This part closes the underside of an underwater robot's ring-shaped base and gathers spent gas and water from eight lines into one outlet.

- Datum: centre of the joint face with the base; the legs above stand at 0, 90, 180 and 270 degrees.
- The base is a flat ring, radius 66.5 to 85 mm. It takes M3 screws, eight each at radii 85 and 65, every 45 degrees from 22.5, in inserts 4 mm long, and has two peg holes of 4.2 mm at radius 65, at 90 and 270 degrees.
- Eight plugs with crimps, two under each leg, hang up to 2.1 mm below the joint, between radii 72.9 and 76.6. A loose crimp must not be able to drop out.
- Seals: O-rings of 2 mm cord, bores 138 and 158.
- Outlet: an M5 hose barb, pointing outward, clear of the base.
- The tank's four M4 studs pass at radius 61, midway between legs.
- Gas at 0.1 bar at most; 300 mm of fresh water outside.
- Five a year.

The hanging plugs settle the gallery: 5 mm wide at a mean radius of 75, and 2.5 mm deep. That leaves under 0.4 mm below a crimp, so the floor keeps it in.

A ring groove runs on each side, 1.5 mm deep, which squeezes the 2 mm cord by a quarter. All the screws lie outside the sealed band, so none can leak into it.

Water must run out with the gas. A sump in the gallery's floor leads to a 2.2 mm drain that passes under the outer groove with 1.4 mm of wall. The barb's bore starts 1.1 mm below the gallery's floor, so the gallery empties and water stands only in the sump and the drain. The M5 port needs more height than the 7 mm plate has, so it sits in a 9 mm boss outside the base's edge.

Sintered PA12 forms the drain and grooves without tooling, and an epoxy dip seals it. Screw holes are 3.6 mm, so that all sixteen screws go in despite print scatter.

CAD program (build123d, mm):

```python
"""Bottom cover. Its gallery gathers the spent gas and the water between two rings. The drain leaves a sump in the gallery's floor,
passes under the outer ring and ends at the exhaust port, whose sill lies below that floor.

The origin is the middle of the underside; the joint face with the base lies at z = 7."""

from build123d import *

FIT = 0.2  # a peg's taper on each side, and the sump's depth below the drain
LEAD_IN = 0.5
LEGS = 4
PEG_D = 4
PEG_HEIGHT = 3
BASE_R = 85
BASE_INNER_R, COVER_T, EAR_R = 66.5, 7, 5
COVER_SCREWS, OUTER_SCREW_R, INNER_SCREW_R, HEAD_SUNK = 8, 85, 65, 3
CLAMP_R, CLAMP_HOLE, CLAMP_EAR_R = 61, 4.5, 6  # M4 clearance for the tank's clamp
GALLERY_R, GALLERY_W, GALLERY_DEPTH = 75, 5, 2.5
EXHAUST_AZ, EXHAUST_FACE_R, EXHAUST_BOSS, DRAIN_D, DRAIN_Z = 56, 94, 9, 2.2, 3
CORD, RING_GROOVE_W, RING_GROOVE_DEPTH = 2, 2.6, 1.5  # rings of 50 Shore A, which printed covers can keep squeezed
INNER_RING = 138
OUTER_RING = 158
M3_COARSE = 3.6
M3_COUNTERBORE = 6.5
M5 = 5
M5_INSERT_L = 6
INSERT_WALL = 0.5
INSERT_ROOM = 1
UP = (Align.CENTER, Align.CENTER, Align.MIN)
DOWN = (Align.CENTER, Align.CENTER, Align.MAX)


def turned(point, azimuth):
    return Vector(point).rotate(Axis.Z, azimuth)


def facing(azimuth, radius, height):
    """An upright plane that looks outward; its x runs anticlockwise."""
    return Plane(turned((radius, 0, height), azimuth), turned((0, 1, 0), azimuth), turned((1, 0, 0), azimuth))


def insert_hole(thread, depth):
    Cylinder(thread / 2 + INSERT_WALL, depth, align=DOWN, mode=Mode.SUBTRACT)


def ring_groove(bore, height):
    with BuildSketch(Plane.XY.offset(height)) as groove:
        Circle((bore + CORD + RING_GROOVE_W) / 2)
        Circle((bore + CORD - RING_GROOVE_W) / 2, mode=Mode.SUBTRACT)
    return groove.sketch


def peg():
    Cone(PEG_D / 2, PEG_D / 2 - FIT, PEG_HEIGHT, align=UP)


OUTER_SCREWS = PolarLocations(OUTER_SCREW_R, COVER_SCREWS, 180 / COVER_SCREWS).locations
INNER_SCREWS = PolarLocations(INNER_SCREW_R, COVER_SCREWS, 180 / COVER_SCREWS).locations
COVER_PEGS = PolarLocations(INNER_SCREW_R, 2, 360 / LEGS).locations
CLAMPS = PolarLocations(CLAMP_R, LEGS, 180 / LEGS).locations


def base_outline():
    """The ring that base and cover share, with ears for their screws and pegs and for the tank's clamp."""
    with BuildSketch() as outline:
        Circle(BASE_R)
        Circle(BASE_INNER_R, mode=Mode.SUBTRACT)
        with Locations(*OUTER_SCREWS, *INNER_SCREWS, *COVER_PEGS):
            Circle(EAR_R)
        with Locations(*CLAMPS):
            with Locations((CLAMP_EAR_R, 0)):
                SlotCenterToCenter(2 * CLAMP_EAR_R, 2 * CLAMP_EAR_R)
            Circle(CLAMP_HOLE / 2, mode=Mode.SUBTRACT)
    return outline.sketch


EXHAUST = facing(EXHAUST_AZ, EXHAUST_FACE_R, EXHAUST_BOSS / 2)

with BuildPart() as cover:
    extrude(base_outline(), amount=COVER_T)
    with Locations(EXHAUST):
        Box(EXHAUST_BOSS + 1, EXHAUST_BOSS, EXHAUST_FACE_R - BASE_R - LEAD_IN, align=DOWN)
    with Locations(facing(EXHAUST_AZ, BASE_R, COVER_T / 2)):
        Box(EXHAUST_BOSS + 1, COVER_T, 2 * LEAD_IN)
    with Locations((0, 0, COVER_T)), Locations(*COVER_PEGS):
        peg()
    with BuildSketch(Plane.XY.offset(COVER_T)):
        Circle(GALLERY_R + GALLERY_W / 2)
        Circle(GALLERY_R - GALLERY_W / 2, mode=Mode.SUBTRACT)
    extrude(amount=-GALLERY_DEPTH, mode=Mode.SUBTRACT)
    for bore in (INNER_RING, OUTER_RING):
        extrude(ring_groove(bore, COVER_T), amount=-RING_GROOVE_DEPTH, mode=Mode.SUBTRACT)
    with Locations(turned((GALLERY_R, 0, DRAIN_Z - DRAIN_D / 2 - FIT), EXHAUST_AZ)):
        Cylinder(GALLERY_W / 2 - LEAD_IN, COVER_T, align=UP, mode=Mode.SUBTRACT)
    with Locations(facing(EXHAUST_AZ, GALLERY_R, DRAIN_Z)):
        Cylinder(DRAIN_D / 2, EXHAUST_FACE_R - GALLERY_R, align=UP, mode=Mode.SUBTRACT)
    with Locations(EXHAUST):
        insert_hole(M5, M5_INSERT_L + INSERT_ROOM)
    with Locations(*OUTER_SCREWS, *INNER_SCREWS), Locations(Rot(180, 0, 0)):
        CounterBoreHole(M3_COARSE / 2, M3_COUNTERBORE / 2, HEAD_SUNK, COVER_T)

result = cover.part
```
